At the back of a robot, a charging block 120 mm wide and 16 mm thick needs a firm back, and three controls need a panel. The block's inner face lies 196 mm behind the robot's centre. Its four M3 screws come at 104 × 58 mm, and their centre is 68 mm above the floor plate. The block reaches from 38 mm below that centre to 66 mm above it. Measured from that centre, terminals and screw heads stand out of this face over 77 × 24 mm, 14.5 mm down. At 19 mm up sit a snap-in switch (28.5 × 22 mm cut-out, 28 mm to one side) and two 16 mm panel controls, 4 and 32 mm to the other. A socket's body begins about 39 mm up.

The floor plate has M5 threads 18 mm in front of the face, 45 mm to each side, and another unit ends 30 mm in front of it. Docking or a hand may push with 100 N at the switch. We build 200 a year.

A single fold does this job. The foot lies on the floor plate and the upright stands against the block, both 120 mm wide, in 3 mm S235, laser-cut and powder coated. The foot ends 28 mm in front of the face and so misses the unit there. The upright stops 38 mm above the screws' centre, just under the socket.

The terminals get one window of 88 × 30 mm instead of a hole each, which leaves room to work with their leads. It also makes the weakest section. At the lower M3 holes, beside the window's bottom edge, two strips with about 14.5 mm of metal each are left. A push of 100 N acts 47 mm higher, which makes 4.7 N m. The switch sits 28 mm to one side and the strips 52 mm, so the nearer strip takes up to 80/104 of it, or 77%. That is 3.62 N m on 21.75 mm³ and gives 166 MPa, 71% of the yield stress, without counting the block's own stiffness. In 2 mm sheet it would be 374 MPa, far past yield.

The M3 holes are tapped in the sheet, so the block can be screwed on from outside when nobody can reach behind.

The model, in build123d:

```python
"""Console bracket. The origin lies on the ground under the robot's centre, z up and y to the rear; the floor plate's top is at z = 94."""

from build123d import *

HEIGHT = 1462
FLOOR_Z, FLOOR_T = 84, 10
FLOOR_TOP = FLOOR_Z + FLOOR_T
CONSOLE = (120, 76, 16)
CONSOLE_Y = 196
CONSOLE_Z = 162
CONSOLE_SCREWS = (104, 58)
CONSOLE_WELL_Y = 19
SWITCH_X = -28
DOCK_SENSOR_X = 4
RELEASE_X = 32
CONTACT = (88, 12, 5)
CONTACT_Y = (-23, -6)
BRACKET_T, BRACKET_FOOT, BRACKET_SCREW = 3, 168, (45, 178)
SWITCH_HOLE = (28.5, 22)
PANEL_HOLE = 16.2  # for the two 16 mm panel controls
CLEARANCE = {2.2: 2.5, 2.9: 3.2, 3: 3.4, 4: 4.5, 5: 5.5, 6: 6.6, 8: 9}
SUB = Mode.SUBTRACT


def grid(pitch, x=0, y=0):
    """The corners of a rectangle about x, y; two points where one pitch is 0."""
    return sorted({(x + i * pitch[0] / 2, y + j * pitch[1] / 2) for i in (-1, 1) for j in (-1, 1)})


def both_sides(points):
    return [(side * x, y) for side in (1, -1) for x, y in points]


def facing(origin, normal):
    """A frame on an upright or leaning face: z out of it, x level."""
    return Plane(origin, x_dir=Vector(0, 0, 1).cross(Vector(normal)), z_dir=normal).location


CONSOLE_FACE = facing((0, CONSOLE_Y, CONSOLE_Z), (0, 1, 0))
BRACKET_POINTS = both_sides([BRACKET_SCREW])


def holes(d, points):
    with Locations(*points):
        Cylinder(d / 2, 2 * HEIGHT, mode=SUB)


def rounded(size, corner, z0, z1, at=(0, 0), mode=Mode.ADD, frame=Location()):
    with BuildSketch(Plane(frame).offset(z0)) as outline:
        with Locations(at):
            RectangleRounded(size[0], size[1], corner)
    extrude(outline.sketch, z1 - z0, mode=mode)


def wall_along(line, thickness):
    """The section of a sheet whose middle follows the line, which lies in x and y."""
    with BuildSketch() as section:
        trace(line.edges(), thickness)
    return section.sketch


def bent_line(points, radius):
    with BuildLine() as line:
        FilletPolyline(*points, radius=radius)
    return line.wire()


def folded(points, thickness, width, plane=Plane.XZ):
    """A strip bent at each point, with an inside radius of one thickness."""
    extrude(plane * wall_along(bent_line(points, 1.5 * thickness), thickness), width / 2, dir=plane.z_dir, both=True)


BRACKET_LINE = [(BRACKET_FOOT, FLOOR_TOP + BRACKET_T / 2), (CONSOLE_Y - BRACKET_T / 2, FLOOR_TOP + BRACKET_T / 2), (CONSOLE_Y - BRACKET_T / 2, CONSOLE_Z + CONSOLE[1] / 2)]

with BuildPart() as bracket:
    folded(BRACKET_LINE, BRACKET_T, CONSOLE[0], Plane.YZ)
    holes(CLEARANCE[5], BRACKET_POINTS)
    rounded((CONTACT[0], 30), 4, -BRACKET_T, 0, (0, sum(CONTACT_Y) / 2), SUB, CONSOLE_FACE)
    rounded(SWITCH_HOLE, 0.3, -BRACKET_T, 0, (SWITCH_X, CONSOLE_WELL_Y), SUB, CONSOLE_FACE)
    with Locations(CONSOLE_FACE):
        holes(PANEL_HOLE, [(RELEASE_X, CONSOLE_WELL_Y), (DOCK_SENSOR_X, CONSOLE_WELL_Y)])
        holes(3, grid(CONSOLE_SCREWS))

result = bracket.part
```
